Two dummy lamps sit side by side on a toy robot's chest. Each also hides a deep hole left by the moulding of the ABS chest.

- Hole: 5.7 mm across at the chest's face, narrowing by 0.02 mm per mm of depth, and more than 10 mm deep.
- The hole centres are 23 mm apart. From each centre the flat face runs 8.5 mm outward before it bends, and a panel begins 16 mm below.
- The lamp should look like a domed lens in a bright colour of its own.
- It must stay in when a child picks at it, and have no sharp edge.
- 100,000 a year, one shape for both places.

Nothing lights up, so a single piece of coloured ABS will do, moulded and cemented into the ABS chest.

The rim is 14.5 mm across. That covers the hole widely, stays on the flat part of the face and leaves 8.5 mm between the two lamps. It stands 1.2 mm high at its edge and domes to 3.6 mm, so fingers slide over it.

The peg is 3 mm long and 5.58 mm across. The hole has narrowed to 5.63 mm at that depth, so the peg centres itself and still leaves a film for cement. Its end is chamfered.

Peg and dome together would make a thick lump that sinks in the middle of the lens, just where it shows. A 3 mm hole from behind runs up to 1.5 mm below the crown and takes that lump away. The piece is round, so it fits either place at any angle.

CAD program (build123d, mm):

```python
"""Lamp."""

from math import radians, tan
from build123d import *

DRAFT = 1
FINE_DRAFT = 0.6
WALL = 1.5
CEMENT = 0.1
LEAD_IN = 0.3
WELL_D = 5.4
PEG_D = 3
FRONT_X = 45
LAMP_D = 14.5
LAMP_H = 3.6
PEDESTAL_X = 12  # floor of the cored hole behind each lamp


def lean(depth, taper=DRAFT):
    """How far a drafted wall moves over its depth."""
    return abs(depth) * tan(radians(taper))


def disc(d, *spots):
    with BuildSketch() as sketch:
        with Locations(*(spots or [(0, 0)])):
            Circle(d / 2)
    return sketch.sketch


def pad(sketch, start, end, taper=DRAFT, on=Plane.XY, mode=Mode.ADD):
    """Extrudes a sketch from one level to another; it narrows by the taper on the way."""
    for face in sketch.faces():
        with BuildPart(mode=Mode.PRIVATE) as feature:
            extrude(face, amount=end - start, dir=(0, 0, 1))
            if taper:
                draft(feature.faces().filter_by(Axis.Z, reverse=True), Plane.XY, taper if end > start else -taper)
        add(on.offset(start).location * feature.part, mode=mode)


def post(d, spots, tip, root, on=Plane.XY, mode=Mode.ADD):
    """Round posts, d across at their tips and wider toward their roots."""
    pad(disc(d + 2 * lean(root - tip, FINE_DRAFT), *spots), root, tip, FINE_DRAFT, on, mode)


def cored(d, spots, floor, mouth, on=Plane.XY):
    """Drafted holes, d across at their floors."""
    post(d, spots, floor, mouth, on, Mode.SUBTRACT)


rim, peg_l = 1.2, 3
peg_d = WELL_D - 0.4 + 2 * lean(FRONT_X - peg_l - PEDESTAL_X, FINE_DRAFT) - CEMENT / 2
with BuildPart() as lamp:
    with BuildSketch(Plane.XZ):
        with BuildLine():
            rim_line = Polyline((0, LAMP_H), (0, -peg_l), (peg_d / 2 - LEAD_IN, -peg_l), (peg_d / 2, LEAD_IN - peg_l), (peg_d / 2, 0), (LAMP_D / 2, 0), (LAMP_D / 2 - 0.1, rim))
            TangentArc(rim_line @ 0, rim_line @ 1, tangent=(1, 0))
        make_face()
    revolve(axis=Axis.Z)
    cored(PEG_D, [(0, 0)], LAMP_H - WALL, -peg_l)

result = lamp.part
```
